Needed: the top flange of a robot's lifting platform, 400 a year. It collects the load from two cross beams and the deck, and passes it to a steel tube below, 270 mm outside and 246 inside.

Origin on the tube's axis:

- The beams are 10 mm thick. Their inner faces lie at x = ±189, their tops level with this piece.
- The deck lies on top. Eight countersunk M8 × 25 screws come through its 15 mm on a 350 mm circle, the first on x, and four 8 mm pins at (±165, ±100). It has a 220 mm opening for a camera's view.
- Lift screws, 25 mm thick, stand at (±120, ±160) and pass upwards. A key must reach the four M6 screws on a 51 mm circle round each, which stand at 45° to x and y, give or take 15°.
- A proximity sensor ends at (0, −208). Keep steel 15 mm away from it.

The worst load is 15 kN on one cross beam, repeated for 200,000 lifts.

Between the tube's wall and the middle of a cross beam the flange overhangs 194 − 135 = 59 mm. With 15 kN it bends by 885 N m. The section there is 268 mm wide; at 15 mm thick it sees 88 MPa. A fillet weld of class 90 allows 194 MPa at 200,000 lifts, so there is room for the peak at the weld's toe.

It is laser-cut from S355 plate, a 414 mm disc with four flats at 189 mm. Two flats take the cross beams, and one keeps the steel 19 mm from the sensor. The fourth matches it.

Four corner notches, from x = 92 and y = 134 outwards, let the lift screws through and a key down to the nuts. The 222 mm bore is just wider than the deck's opening and leaves 12 mm inside the tube for a second weld.

The M8 threads go right through and hold 10 mm of each screw. The pins are pressed into reamed holes.

The part in CadQuery (millimetres):

```python
"""Carrier ring."""

import cadquery as cq

DECK_SCREW_CIRCLE, DECK_DOWEL_X, DECK_DOWEL_Y = 350, 165, 100
DOWEL_PRESS = 7.97
RING_D = 414
RING_FLATS = 378
RING_BORE = 222
RING_T = 15
RING_NOTCH = (92, 134)


def corners(x, y):
    return [(x, y), (-x, y), (-x, -y), (x, -y)]


x, y = RING_NOTCH

# two flats take the cross beams, and one keeps clear of the sensor
flats = cq.Workplane("XY").rect(RING_FLATS, RING_FLATS).extrude(RING_T)

# room for the ball screws and for a key on their nuts' screws
notches = (
    cq.Workplane("XY")
    .pushPoints(corners(x + RING_D / 4, y + RING_D / 4))
    .rect(RING_D / 2, RING_D / 2)
    .extrude(RING_T)
    .edges("|Z")
    .fillet(8)
)

result = (
    cq.Workplane("XY")
    .circle(RING_D / 2)
    .circle(RING_BORE / 2)
    .extrude(RING_T)
    .intersect(flats)
    .cut(notches)
    .faces(">Z")
    .workplane(origin=(0, 0, 0))
    .polarArray(DECK_SCREW_CIRCLE / 2, 0, 360, 8)
    .hole(8)
    .faces(">Z")
    .workplane(origin=(0, 0, 0))
    .pushPoints(corners(DECK_DOWEL_X, DECK_DOWEL_Y))
    .hole(DOWEL_PRESS)
)
```
